To stop a toothed belt from running off its pulley, a guide is needed on each side, 12,000 a year. The pulley's teeth are 49.8 mm across their tips and the belt's back runs about 1.7 mm above them; beside the teeth is a round seat 42.2 mm across and 1 mm wide, with a thin lip that will be rolled over the guide to hold it. On the motor's side, the nearest fixed part is 6 mm from the end of the teeth. The belt rubs against the guide now and then, in humid air, and must not pick up rust.

A ring of 1 mm sheet fills the seat's width, so the rolled lip clamps it without play. I stamp it from stainless 304: bare metal doesn't lose its protection where the belt rubs. The disc is blanked, its rim flared, and the bore pierced last.

The belt's back runs at 49.8 + 2 × 1.7 = 53.2 mm. The rim is 54.5 mm across and stands 0.65 mm above it, enough to catch the belt's edge.

The ring is flat out to 50 mm, just past the tooth tips, so it lies fully against the ends of the teeth. From there it flares outward by 10°, which leads a wandering belt back in and keeps its edge off a sharp rim. The flare brings the depth to 1.4 mm, well inside the 6 mm on the motor's side.

The 42.4 mm bore slips over the seat with 0.1 mm a side.

The model, in FreeCAD:

```python
"""Pulley flange."""

import FreeCAD as App
import Part
from FreeCAD import Vector
from math import radians, tan

GUIDE_D, GUIDE_T, GUIDE_FLAT_D, GUIDE_FLARE, GUIDE_BORE = 54.5, 1, 50, 10, 42.4


def lean(height, angle):
    return height * tan(radians(angle))


def half_section(*points):
    """The outline (radius, z) of a body of revolution."""
    corners = [Vector(r, 0, z) for r, z in points]
    return Part.Face(Part.makePolygon(corners + corners[:1]))


bore, flat, rim = GUIDE_BORE / 2, GUIDE_FLAT_D / 2, GUIDE_D / 2
flare = lean(rim - flat, GUIDE_FLARE)
flange = half_section(
    (bore, 0), (flat, 0), (rim, flare), (rim, flare + GUIDE_T), (flat, GUIDE_T), (bore, GUIDE_T)
).revolve(Vector(0, 0, 0), Vector(0, 0, 1), 360)

result = flange
Part.show(result)
```
